Two small compound gears turn freely on one fixed pin in a servo. Design the pin.

Heights are from its foot. A brass bush grips it from 0 to 1.4 mm. A second bush steadies it from 11.0 to 12.4 mm, where a closed seat ends; keep at least 0.1 mm off that. The gears run between the bushes. Gears and bushes are reamed to suit your diameter, but the smaller gear measures only 2.22 mm across its tooth roots and must keep at least 0.3 mm of wall.

In a stall the teeth push with 11 N at 3.4 mm, 80 N at 6.3 mm and 32 N at 9.7 mm; take all three from the same side. The gears are greased steel inside. The upper bush goes on blind when the case is closed. We build 30,000 servos a year, with one such pin in each.

The thin gear sets the upper limit: 2.22 mm less two 0.3 mm walls leaves 1.62 mm for the bore. I choose a 1.49 mm pin, to run in bores reamed a little over 1.5 mm.

Taken as point loads on the 9.6 mm between the bushes, the tooth forces bend it with about 224 N mm. Over a section modulus of 0.325 mm³ that is some 690 MPa. Soft steel would bend. Hardened bearing steel does not, and its ground surface suits the running gears. A 1 mm pin would see about 2,300 MPa.

The pin is cut, hardened and ground to one diameter from end to end. The bushes make the difference between grip and slip, so the pin needs no steps. At 12.2 mm long it stays 0.2 mm off the closed seat. Chamfers of 0.15 mm at both ends lead it into the foot bush and then into the upper one.

The part in build123d (millimetres):

```python
"""Centre pin."""

from build123d import *

HIGH_SEAM = 20
COVER_WALL = 1
SHOULDER_Z = 31
CEILING_Z = SHOULDER_Z - COVER_WALL
DECK_Z = HIGH_SEAM
PIN_BORE = 1.5
PIN_PLAY = 0.01
PIN_CHAMFER = 0.15
PIN_D = PIN_BORE - PIN_PLAY  # the gears and the upper bush slip on; the foot bush grips
END_FLOAT = 0.2
BUSH_L = 1.4
BUSH_PROUD = 0.2
DECK_BUSH_Z = DECK_Z + BUSH_PROUD - BUSH_L
COVER_BUSH_Z = CEILING_Z - BUSH_PROUD
PIN_TOP = COVER_BUSH_Z + BUSH_L - END_FLOAT
CENTRE_PIN_L = PIN_TOP - DECK_BUSH_Z
BASE = (Align.CENTER, Align.CENTER, Align.MIN)
d = PIN_D
length = CENTRE_PIN_L

with BuildPart() as pin:
    Cylinder(d / 2, length, align=BASE)
    chamfer(pin.edges().filter_by(GeomType.CIRCLE), PIN_CHAMFER)

result = pin.part
```
